Machinery skate wheels need an elastic tread between steel and concrete, built up in layers, and this is the inner layer. It sits on a knurled, primed steel rim, 105 mm in diameter and 90 mm wide, and a running layer of the same kind of plastic is moulded over it, to bring the wheel to 135 mm where it is driven and 133.5 mm where it runs free. A wheel may carry 50 kN and pass on 520 N·m, on dusty indoor floors at about 23 rpm; each skate has two wheels of each size, so 1,600 layers a year.

The whole tread is 15 mm thick on a driven wheel. Moulded in one go, a wall like that tends to void as it cools. I split it in half: this layer is TPU, injection-moulded straight onto the rim to 120 mm, a 7.5 mm wall. That leaves 7.5 mm for the running layer on a driven wheel and 6.75 mm on a free one. One size of inner layer therefore serves all four wheels.

Moulding onto the knurled, primed rim avoids a press fit or a separate gluing step. Averaged over the 89 mm wide bond, 520 N·m makes only about 0.34 MPa of shear. The contact patch sees more, so the bond is to be tested.

The sides start 0.5 mm in from the rim's edges and lean in by another 0.75 mm. This keeps the plastic off the steel's corners and gives the mould its draft.

CAD program (CadQuery, mm):

```python
"""Undertread."""

import cadquery as cq

WHEEL_W = 90
CORE_D = 105
UNDERTREAD_D, TREAD_EDGE, TREAD_TAPER = 120, 0.5, 0.1  # a tread is moulded in two shots, since a wall over 8 mm would void


def tread_layer(inner, outer):
    """Half section; the sides lean in from the core's rim."""
    side = lambda d: TREAD_EDGE + TREAD_TAPER * (d - CORE_D) / 2
    return [
        (inner / 2, side(inner)),
        (outer / 2, side(outer)),
        (outer / 2, WHEEL_W - side(outer)),
        (inner / 2, WHEEL_W - side(inner)),
    ]


profile = tread_layer(CORE_D, UNDERTREAD_D)

result = cq.Workplane("XZ").polyline(profile).close().revolve(360, (0, 0), (0, 1))
```
